This frame carries the wheels of a rubber track and rocks on its drive axle. Datum: the axle (x rearward, z up) and the belt's middle plane, outboard positive.

- Hub bearing, outside 90: from 38 to 78 outboard. Its cap, 124 across, seats at 84 with three M5 screws on a 107 circle.
- Wheel axles, 32 diameter: (267, -243), (-163, -295), (29, -295).
- Belt tensioner, an 84 disc at (-370, -187): turned by hand, then locked.
- Spring-rod post, 35 diameter: (140, -150).
- Axles, tensioner and post seat on faces at 26 and 70.

Sprocket bolts reach 21 outboard; the outer wheels begin at 76. The ground, 415 below the axle, loads the belt's middle with 7.3 kN, and 3.65 kN sideways in turns. Mud and stones. Ten a year.

Six bores in one plane, joined by arms of odd shape, suit a casting: ten a year justify a pattern, and milling from solid would turn most of a 730 mm block into chips. It is sand-cast in A356 with 3 degrees of draft on the arms, then milled on both sides.

Two arms run from the hub to a lower beam. Side load bends them outward, so they are 42 mm thick. Near their lower ends, 110 below the axle, the moment is 3.65 x 0.305 + 7.3 x 0.048 = 1.5 kN m. On both arms together that is about 50 MPa. Panels 6 mm deep lighten the outer face only.

Bosses are 44 thick and give the seats at 26 and 70. The hub rises to 84, and the bearing stands on a shoulder round a 72 bore. The tensioner's bore is slit by 12 mm, and an M10 screw across the slit clamps it. Both large bores are cast small and finished by machining.

The part in CadQuery (millimetres):

```python
"""Track frame left. x runs rearward from the drive axle, y up and z outboard; z = 0 lies 48 outboard of the belt's middle."""

import math
import cadquery as cq

PITCH = {3: 0.5, 4: 0.7, 5: 0.8, 6: 1, 8: 1.25, 10: 1.5, 12: 1.75, 16: 2}  # ISO metric coarse
CLEAR = {3: 3.4, 4: 4.5, 5: 5.5, 6: 6.6, 8: 9, 10: 11, 12: 13.5, 16: 17.5}
BEARING = {"3205": (25, 52, 20.6), "DU5090": (50, 90, 40), "3210": (50, 90, 30.2), "5203": (16.3, 40, 44)}  # bore, outside, width
PRESS = 0.016
FRAME_BEARING_V = 38  # a preset double-row wheel bearing, which takes the side load of a turn
FRONT_IDLER, REAR_IDLER, ROAD_WHEELS = (-375, -206), (267, -243), [(-163, -295), (29, -295)]
WHEEL_AXLE = 32
FRAME_V, FRAME_T, BOSS_T, FRAME_HUB, FRAME_HUB_V, FRAME_DRAFT = 48, 42, 44, 124, 84, 3
FRAME_PANEL = 6  # sunk into the outer face; the inner face is plain
CAP_SCREWS = 107
FRAME_BORE = 72
ECCENTRIC = 84
THROW = 20
THROW_ANGLE = 75
CLAMP_EAR, CLAMP_SLIT, CLAMP_SCREW_R, CLAMP_HEADING = 52, 12, 62, 30  # the screw's head looks out over the frame's arm
ECCENTRIC_AT = (FRONT_IDLER[0] + THROW * math.cos(math.radians(THROW_ANGLE)), FRONT_IDLER[1] + THROW * math.sin(math.radians(THROW_ANGLE)))
CLAMP_AT = cq.Location((*ECCENTRIC_AT, 0), (0, 0, 1), CLAMP_HEADING)
SWIVEL = (140, -150)
SWIVEL_POST = 35


def polar(radius, degrees, centre=(0, 0)):
    return centre[0] + radius * math.cos(math.radians(degrees)), centre[1] + radius * math.sin(math.radians(degrees))


def circle_of(diameter, count, start=0):
    return [polar(diameter / 2, start + 360 * k / count) for k in range(count)]


def drill(d, points, start=-400, end=400, on=cq.Plane.XY()):
    return cq.Workplane(on).workplane(offset=start).pushPoints(points).circle(d / 2).extrude(end - start)


def tap(d, depth):
    """A blind tapped hole: the thread at its major diameter, then the tap drill and its point."""
    core, floor = (d - PITCH[d]) / 2, depth + 3 * PITCH[d]
    profile = [(0, 0), (d / 2, 0), (d / 2, -depth), (core, -depth), (core, -floor), (0, -floor - 0.6 * core)]
    return cq.Workplane("XZ").polyline(profile).close().revolve(360, (0, 0, 0), (0, 1, 0))


def tangents(a, ra, b, rb):
    """Where the tangent on the left of the way from circle a to circle b touches each."""
    angle = math.degrees(math.atan2(b[1] - a[1], b[0] - a[0]) + math.acos((ra - rb) / math.dist(a, b)))
    return polar(ra, angle, a), polar(rb, angle, b)


def link(a, ra, b, rb, z=0):
    """An outline round two circles."""
    (p, q), (r, s) = tangents(a, ra, b, rb), tangents(b, rb, a, ra)
    way = math.degrees(math.atan2(b[1] - a[1], b[0] - a[0]))
    return (
        cq.Workplane("XY", origin=(0, 0, z))
        .moveTo(*s)
        .lineTo(*r)
        .threePointArc(polar(rb, way, b), q)
        .lineTo(*p)
        .threePointArc(polar(-ra, way, a), s)
        .close()
    )


FRAME_NOSE, FRAME_TAIL, BEAM_FRONT, BEAM_REAR = (-240, -112), (208, -106), (-290, -178), (140, -212)
WHEEL_BOSSES, FRAME_CLAMPING = [REAR_IDLER, *ROAD_WHEELS], [(-160, -74), (143, -73), (-65, -195)]  # holes that hold it on the mill
top = FRAME_HUB_V - FRAME_V


def frame_casting():
    """The left track frame's body, parted at z = 0."""
    arms = [((0, 0), 52, FRAME_NOSE, 30), ((0, 0), 51, FRAME_TAIL, 29), ((FRAME_NOSE[0] + 4, FRAME_NOSE[1] - 4), 22, (FRONT_IDLER[0] + 49, FRONT_IDLER[1] - 3), 27)]
    beams = [(BEAM_FRONT, 23, BEAM_REAR, 23), ((BEAM_REAR[0] - 6, BEAM_REAR[1]), 19, REAR_IDLER, 22), (FRAME_TAIL, 22, REAR_IDLER, 20), ((152, -95), 23, (138, -200), 19)]
    body = cq.Workplane("XY")
    for bar in arms + beams + [((wx, -208), 24, (wx, wz), 26) for wx, wz in ROAD_WHEELS]:
        body = body.union(link(*bar).extrude(FRAME_T / 2, both=True, taper=FRAME_DRAFT))
    for panel in (((-95, -44), 27, (-228, -106), 16), ((96, -49), 25, (190, -97), 15), ((-225, -182), 8, (95, -208), 8)):
        sunk = link(*panel, z=FRAME_T / 2).extrude(-FRAME_PANEL, taper=12)
        body = body.cut(sunk.faces("<Z").edges().fillet(4))

    clamp_ear = cq.Sketch().rect(CLAMP_EAR, 64).vertices().fillet(8).reset()
    bosses = (
        cq.Sketch()
        .push(WHEEL_BOSSES)
        .circle(31)
        .reset()
        .push([SWIVEL])
        .circle(32)
        .reset()
        .push([ECCENTRIC_AT])
        .circle(ECCENTRIC / 2 + 14)
        .reset()
        .push([CLAMP_AT * cq.Location((0, CLAMP_SCREW_R - 14, 0))])
        .face(clamp_ear)
        .reset()
        .clean()
    )
    for boss_height, hub_height in ((-BOSS_T / 2, -BOSS_T / 2), (BOSS_T / 2, top)):
        body = body.union(cq.Workplane("XY").placeSketch(bosses).extrude(boss_height, taper=FRAME_DRAFT / 2))
        body = body.union(cq.Workplane("XY").circle(FRAME_HUB / 2 + 1).extrude(hub_height, taper=FRAME_DRAFT / 2))
    return body


ear = cq.Plane(CLAMP_AT)
along_screw = cq.Plane(ear.origin, ear.yDir, ear.xDir)
slit = cq.Workplane(ear).center(0, 50).rect(CLAMP_SLIT, 100).extrude(BOSS_T, both=True)
# seat of the clamp screw
seat_outline = (
    cq.Sketch()
    .push([(CLAMP_EAR / 2 - 2 + 10, CLAMP_SCREW_R - 14 + 30)])
    .rect(20, 60)
    .reset()
    .vertices()
    .fillet(CLAMP_SLIT / 2)
    .reset()
)
seat = cq.Workplane(ear).placeSketch(seat_outline).extrude(BOSS_T, both=True)

part = (
    frame_casting()
    .cut(drill(BEARING["DU5090"][1] - PRESS, [(0, 0)], FRAME_BEARING_V - FRAME_V))
    .cut(drill(FRAME_BORE, [(0, 0)]))
    .cut(drill(CLEAR[6], FRAME_CLAMPING))
    .cut(drill(WHEEL_AXLE, WHEEL_BOSSES))
    .cut(drill(SWIVEL_POST, [SWIVEL]))
    .cut(drill(ECCENTRIC, [ECCENTRIC_AT]))
    .cut(slit)
    .cut(seat)
    .cut(drill(CLEAR[10], [(CLAMP_SCREW_R, 0)], 0, 30, along_screw))
    .cut(drill(10, [(CLAMP_SCREW_R, 0)], -40, 0, along_screw))
)
for at in circle_of(CAP_SCREWS, 3, 0):
    part = part.cut(tap(5, 12).translate((*at, top)))

result = part
```
